- Keeps rain and dirt out of a car charging connector when it is not in use. It is pulled off with one hand, often gloved, and hangs on a cord.
- Datum, mm: the connector's axis and front rim.
- Nose to be covered: 43.5 across at the rim, growing evenly to 44.1 at 33.5 behind it.
- Key under the nose: 4.5 wide and reaching 25 from the axis at the rim; 5.1 wide and 25.3 at 31 behind it. Its lower corners are rounded, by 0.8 at the rim and 1.1 at 31 behind it.
- Latch hook above the nose: its lowest point is 24.5 from the axis, and it starts 2 behind the rim. The top of its tip is 35 from the axis.
- Handle: its front face is 33.5 behind the rim. The cable leaves its tail at 35° to the connector's axis, toward the key's side.
- Cord: 4 thick, coming from below the handle, with a stop crimped on its end.
- Must stay on by itself; outdoors, -30 to 40 °C.
- 30,000 a year.

Rubber can hold by its own stretch, so the cap needs no catch. EPDM stands weather and cold, and it is compression moulded.

The bore is 44.2 mm, which slides over the nose freely. Two small beads near the open end narrow it to 43.4 mm. They grip the nose there, and they are low enough to strip off the mould's core.

The hook limits the outside. At 48.5 mm across, the cap passes 0.25 mm under it, which leaves a wall of 2.15 mm. A pocket below takes the key. It interrupts the beads and leaves a gap of 0.3 mm below the key and about 0.6 mm at its rounded corners, which stops coarse grit but neither fine dust nor water.

So the cap does not keep all rain out: when the connector hangs nose down, water runs down the handle and enters at the pocket. Without a drain it would stand in the cap. Hung by its cable, the connector tilts with the key uppermost, so the water gathers on the latch side. There a slot 5 mm wide goes through the front wall, from 13 to 22 mm from the axis. The nose's mouth is 36.5 mm across, so the slot passes under its rim and drains both the nose and the gap round it. A hole in the side wall would face the nose at only 0.3 mm, where water clings, as it would in a much smaller slot. The slot is moulded in, and leaves over 22 mm of the tab's width beside it. It also lets the air out as the cap is pushed on. It faces down when the connector hangs, but rain or dirt driven straight at the front can enter by it.

The pull tab grows from the 3 mm front wall, ahead of the rim, so it passes in front of the latch. It reaches 45 mm from the axis, 10 mm above the latch's tip, and is 14 mm wide near its end, enough for a gloved finger and thumb to pinch. The cord's eye sits on the opposite side, at the open end. The cap stops 2.5 mm short of the handle.

The model, in build123d:

```python
"""Cap. z = 0 is its outer front face and the nose's rim lies at z = 3; z runs toward the handle, x up toward the latch."""

from build123d import *

SLOPE = 0.01  # default draft; the cap's own faces are drawn without any
NOSE_D = 43.8
NOSE_KEY_R = 25
TETHER_D = 4
CAP_D, CAP_L, CAP_T, CAP_TAB, CAP_EYE = 48.5, 34, 3, 45, 31
ON_FLOOR = (Align.CENTER, Align.CENTER, Align.MIN)


def turned(*profile):
    """A profile of (radius, z) revolved about z."""
    with BuildPart() as solid:
        with BuildSketch(Plane.XZ):
            Polygon(*profile, align=None)
        revolve(axis=Axis.Z)
    return solid.part


def oblong(x0, y0, x1, y1, r=0):
    return [(x0, y0, r), (x1, y0, r), (x1, y1, r), (x0, y1, r)]


def outline(corners, inset=0):
    """The face inside counter-clockwise corners (x, y, radius), with its edges moved in by inset."""
    points, radii = [], []
    for before, (x, y, r), after in zip(corners[-1:] + corners, corners, corners[1:] + corners):
        a, b = Vector(x - before[0], y - before[1]).normalized(), Vector(after[0] - x, after[1] - y).normalized()
        points.append(Vector(x, y) + Vector(0, 0, 1).cross(a + b) * (inset / (1 + a.dot(b))))
        radii.append(r and r - (inset if a.cross(b).Z > 0 else -inset))
    with BuildSketch() as face:
        Polygon(*points, align=None)
        for point, r in zip(points, radii):
            if r:
                fillet(face.vertices().sort_by_distance(point)[0], r)
    return face.sketch


def tiers(corners, *levels):
    """A drafted or bevelled block through levels of (z, inset), or (z, inset, other corners)."""
    with BuildPart() as block:
        for z, inset, *other in levels:
            with BuildSketch(Plane.XY.offset(z)):
                add(outline(other[0] if other else corners, inset))
        loft(ruled=True)
    return block.part


def drafted(corners, start, end, slope=SLOPE):
    """A rib or pocket with that outline at start, which widens toward end by slope."""
    return tiers(corners, (start, 0), (end, -abs(end - start) * slope))


r, bore = CAP_D / 2, NOSE_D / 2 + 0.2
beads = [point for z in (CAP_L - 4, CAP_L - 9) for point in ((bore, z + 1), (bore - 0.4, z), (bore, z - 1))]
with BuildPart() as cap:
    Cylinder(r, CAP_L, align=ON_FLOOR)
    with BuildSketch():
        add(outline([(18, -15, 0), (CAP_TAB, -7, 7), (CAP_TAB, 7, 7), (18, 15, 0)]))
    extrude(amount=CAP_T)
    add(drafted(oblong(-NOSE_KEY_R - 2.6, -4.6, -18, 4.6, 2), 0, CAP_L, 0))  # over the nose's key
    with BuildSketch(Plane.XY.offset(CAP_L)), Locations((-CAP_EYE, 0)):
        SlotCenterPoint((4, 0), (0, 0), 9)
        Circle(TETHER_D / 2, mode=Mode.SUBTRACT)
    extrude(amount=-CAP_T)
    add(turned((0, CAP_T), (0, CAP_L), (bore, CAP_L), *beads, (bore, CAP_T)), mode=Mode.SUBTRACT)
    add(drafted(oblong(-NOSE_KEY_R - 0.6, -2.6, -18, 2.6), CAP_T, CAP_L, 0), mode=Mode.SUBTRACT)
    add(drafted(oblong(13, -2.5, 22, 2.5, 2), 0, CAP_T, 0), mode=Mode.SUBTRACT)  # drains both sides of the nose's rim

result = cap.part
```
